Each leg of a cabinet's push rail stands in an upright steel socket, and this part closes the socket's lower end so that the leg has something to stand on and be pulled against. The socket is a 304 tube, 38 mm outside and 30.4 mm inside. The leg is 30 mm across, with a flat, closed end and an M8 thread on its axis; an M8 cap screw with a 13 mm head comes up from below. A person leaning on the rail puts 150 N down each leg. 240 a year.

This is a ring, laser-cut from 3 mm stainless 304 to match the socket it is welded to.

Its 9 mm hole is the normal clearance for M8 and leaves 2 mm of seat all round the screw's 13 mm head. The leg's closed end lies flat on the other face, so the screw squeezes the ring between head and leg and hardly bends it.

The outside is 35 mm, not the socket's 38. That leaves a step of 1.5 mm round the tube's end for the weld bead, while the ring still laps the tube's wall by 2.3 mm. The leaning load of 150 N, over a sheared edge of π × 30.4 × 3 = 287 mm² at the socket's bore, is under 1 MPa.

CAD program (build123d, mm):

```python
"""Socket floor."""

from build123d import *

STANDING = (Align.CENTER, Align.CENTER, Align.MIN)
RAIL_SOCKET_D = 38
SOCKET_FLOOR_T = 3
CLEAR = {3: 3.4, 4: 4.5, 5: 5.5, 6: 6.6, 8: 9, 12: 12.5}  # clearance holes


def disc(d, z0, z1, at=((0, 0),), mode=Mode.ADD):
    with Locations(*[(x, y, z0) for x, y in at]):
        Cylinder(d / 2, z1 - z0, align=STANDING, mode=mode)


d = RAIL_SOCKET_D - 3
thickness = (RAIL_SOCKET_D - 3 - CLEAR[8]) / 2
length = SOCKET_FLOOR_T

with BuildPart() as tube:
    disc(d, 0, length)
    disc(d - 2 * thickness, 0, length, mode=Mode.SUBTRACT)

result = tube.part
```
